A ring is needed to seal a floating 33 mm ball in a water valve, at -10 to 110 °C and 16 bar; each valve has two, so 40,000 a year. It sits in a 27 mm pocket whose floor lies 15.5 mm from the ball's centre and whose mouth lies at 11.5 mm, with a 20 mm port behind, and pocket and ball are held to 0.02 mm. It must seal at low pressure, carry the ball's full thrust when downstream, and let water that warms in the shut chamber escape past it.

PTFE suits the hot water and slides on metal with little friction. I turn the ring from tube in one chucking, so that the spherical face and the back stand true to each other.

It is 26.95 mm across with a 20 mm bore. The face is cut to a radius of 16.46 mm and the heel stands at 15.54 mm, so ball and floor each squeeze it by 0.04 mm. That seals before there is pressure to help.

The face touches the ball out to a 24.5 mm circle, so 16 bar gives 754 N: 4.8 MPa on the face's 157 mm² and 3.4 MPa on the back.

The back is dished by 0.1 mm toward the bore. Line pressure lays it flat, and the same freedom lets swelling chamber water bend the lip off the ball. The pressure that this takes is to be tested. A 0.4 mm chamfer clears the pocket's corner.

CAD program (CadQuery, mm):

```python
"""Seat."""

import cadquery as cq

PLAY = 0.05  # comes off machined pieces that run or slip in
BALL_D = 33
PORT_D = 20
SEAT_D, SEAT_FRONT, SEAT_BACK, SEAT_CHAMFER = 27, 11, 15.5, 0.4
SEAT_SQUEEZE = 0.04  # by the ball, and again by the pocket's floor; pockets, seats and ball are held to 0.02
SEAT_DISH = 0.1  # line pressure lays the back flat; water that swells in the shut chamber bends the lip off the ball
SEAT_R, SEAT_HEEL = (SEAT_D - PLAY) / 2, SEAT_BACK + SEAT_SQUEEZE
SEAT = [
    (SEAT_FRONT, SEAT_R),
    (SEAT_HEEL - SEAT_CHAMFER, SEAT_R),
    (SEAT_HEEL, SEAT_R - SEAT_CHAMFER),
    (SEAT_HEEL - SEAT_DISH, PORT_D / 2),
]

profile = (
    cq.Sketch()
    .polygon([(SEAT_FRONT, PORT_D / 2), *SEAT[::-1], (SEAT_FRONT, PORT_D / 2)])
    .circle(BALL_D / 2 - SEAT_SQUEEZE, mode="s")
)

seat = cq.Workplane("XY").placeSketch(profile).revolve(360, (0, 0, 0), (1, 0, 0))

result = seat
```
